A small tracked robot hangs its wheels from two upright carriers under a circuit-board deck. This is the right-hand one. Datum: x forward from the deck's middle, y to the left, z up from the floor; mm.

- Axles of 3 mm, pushed through from the side, at (x, z) = (−54.5, 13), (−15, 13), (24.5, 13) and (87.5, 36.2).
- Wheel hubs run beside its outer face, at y = −31. The track starts at y = −35.5.
- Deck underside at z = 43.9, with M3 screws at (x, y) = (−75.5, −24.5) and (86.2, −24). The rear screw also clamps a gearbox lug from below.
- A battery box reaches y = −28.75, from x = 10 to 73 and z = 25 to 41.
- Leads cross its plane above z = 28 between x = −31 and 19, and above z = 37 near x = 62.
- Clearance to the floor: at least 7.
- A jammed track pulls the front axle back with 58 N at this carrier.
- 3,000 a year, used indoors.

The carrier must reach four axles and two deck screws while staying out of the way of the leads. Sheet does this in one piece: 5052-H32 aluminium, 1.2 mm thick, laser-cut and bent, with no press tool to pay off over 3,000 pieces.

The axle holes are 3.2 mm, so the axles slide through. At the front axle, 58 N on 3 × 1.2 mm is 16 MPa, which is little for this alloy. The lower outline runs 4.5 mm outside the hole centres. That leaves 2.9 mm of metal round each hole and 8.5 mm to the floor.

The top edge drops to z = 22.8 between x = −44 and 25, then rises in straight slopes to the two ends, so all the leads pass above it. There, tabs fold inward to y = −19 and lie flat under the deck. The inside bend radius equals the sheet thickness, and the rear screw hole stays 2.5 mm clear of the bend. The inner face at y = −29.8 clears the battery box by about 1 mm. Outer edges are broken by 0.2 mm for handling.

The part in CadQuery (millimetres):

```python
"""Frame right."""

from math import acos, atan2, cos, dist, pi, sin
import cadquery as cq

ROAD_X, ROAD_STEP, ROAD_Z = -15, 39.5, 13
IDLER_X, IDLER_Z = 87.5, 36.2
ROAD_XS = [ROAD_X + k * ROAD_STEP for k in (-1, 0, 1)]
AXLES = [*((x, ROAD_Z) for x in ROAD_XS), (IDLER_X, IDLER_Z)]
DECK_Z = 45.5
BOARD_T = 1.6
UNDER_Z = DECK_Z - BOARD_T
M3_HOLE = 3.2
REAR_SCREW = (-75.5, 24.5)
FRONT_SCREW = (86.2, 24)
FRAME_Y, FRAME_T, FRAME_BEND_R = 31, 1.2, 1.2
TAB_Y, REAR_TAB, FRONT_TAB = 19, (-84, -63.5), (81, 92.3)
SHOULDER_Z, WAIST_Z, WAIST = 40.3, 22.8, (-44, 25)
FRAME_EDGE, FRAME_CORNER_R, TAB_CORNER_R, EDGE_BREAK = 4.5, 3, 1.5, 0.2
AXLE_HOLE = 3.2


def polar(r, angle, centre=(0, 0)):
    return centre[0] + r * cos(angle), centre[1] + r * sin(angle)


def wraps(circles):
    """For a band laid anticlockwise round circles (centre, radius): the angles at which it meets and leaves each."""
    leave = [atan2(b[1] - a[1], b[0] - a[0]) - acos((r - q) / dist(a, b)) for (a, r), (b, q) in zip(circles, circles[1:] + circles[:1])]
    return [(leave[k - 1], leave[k - 1] + (leave[k] - leave[k - 1]) % (2 * pi)) for k in range(len(circles))]


def hull(plane, circles):
    """The outline of that band, drawn on a workplane."""
    band = plane
    for k, ((c, r), (on, off)) in enumerate(zip(circles, wraps(circles))):
        start, middle, end = (polar(r, a, c) for a in (on, (on + off) / 2, off))
        band = band.lineTo(*start) if k else band.moveTo(*start)
        band = band.threePointArc(middle, end)
    return band.close()


DECK_SCREWS = [(x, -y) for x, y in (REAR_SCREW, FRONT_SCREW)]
BEND_Z, BEND_Y = UNDER_Z - FRAME_T - FRAME_BEND_R, FRAME_Y - FRAME_T - FRAME_BEND_R
KEEL = [((REAR_TAB[0] + FRAME_CORNER_R, SHOULDER_Z), FRAME_CORNER_R), (AXLES[0], FRAME_EDGE), (AXLES[2], FRAME_EDGE),
        (AXLES[3], FRAME_EDGE), ((IDLER_X, UNDER_Z + FRAME_EDGE), FRAME_EDGE),
        ((REAR_TAB[0] + FRAME_CORNER_R, UNDER_Z + FRAME_EDGE), FRAME_CORNER_R)]


def frame_web():
    """The frame's upright face up to the start of its bends."""
    face = cq.Workplane("XZ", origin=(0, -FRAME_Y, 0))
    above = (
        face.polyline([
            (REAR_TAB[0] - 1, BEND_Z), (REAR_TAB[1], BEND_Z), (REAR_TAB[1], SHOULDER_Z), (WAIST[0], WAIST_Z), (WAIST[1], WAIST_Z),
            (FRONT_TAB[0], SHOULDER_Z), (FRONT_TAB[0], BEND_Z), (FRONT_TAB[1] + 1, BEND_Z), (FRONT_TAB[1] + 1, 2 * BEND_Z), (REAR_TAB[0] - 1, 2 * BEND_Z),
        ])
        .close()
        .extrude(-FRAME_T)
    )
    holes = face.pushPoints(AXLES).circle(AXLE_HOLE / 2).extrude(-FRAME_T)
    return (
        hull(face, KEEL)
        .extrude(-FRAME_T)
        .cut(above)
        .edges("|Y")
        .filter(lambda e: abs(e.Center().z - WAIST_Z) < 0.01)
        .fillet(FRAME_CORNER_R)
        .cut(holes)
    )


def tab(x0, x1):
    """A bend and the flat tab beyond it."""
    bend = (-BEND_Y, BEND_Z)
    outer = FRAME_BEND_R + FRAME_T
    return (
        cq.Workplane("YZ", origin=(x0, 0, 0))
        .moveTo(-FRAME_Y, BEND_Z)
        .threePointArc(polar(outer, 3 * pi / 4, bend), (-BEND_Y, UNDER_Z))
        .lineTo(-TAB_Y, UNDER_Z)
        .lineTo(-TAB_Y, UNDER_Z - FRAME_T)
        .lineTo(-BEND_Y, UNDER_Z - FRAME_T)
        .threePointArc(polar(FRAME_BEND_R, 3 * pi / 4, bend), (-FRAME_Y + FRAME_T, BEND_Z))
        .close()
        .extrude(x1 - x0)
    )


frame = frame_web().union(tab(*REAR_TAB)).union(tab(*FRONT_TAB))
frame = frame.edges("|Z and >Y").fillet(TAB_CORNER_R)

# the outline is brushed on both faces, since the frame is too slender to tumble
flats = [
    *frame.faces("|Y").filter(lambda f: f.Center().y < -BEND_Y).vals(),
    *frame.faces("|Z").filter(lambda f: f.Center().z > BEND_Z + 0.1).vals(),
]
rim = [e for face in flats for e in face.outerWire().Edges()]
frame = frame.newObject(
    [e for e in rim if abs(e.positionAt(0.5).z - BEND_Z) > 0.01 and abs(e.positionAt(0.5).y + BEND_Y) > 0.01]
).chamfer(EDGE_BREAK)

screw_holes = (
    cq.Workplane("XY", origin=(0, 0, BEND_Z))
    .pushPoints(DECK_SCREWS)
    .circle(M3_HOLE / 2)
    .extrude(UNDER_Z - BEND_Z)
)
result = frame.cut(screw_holes)
```
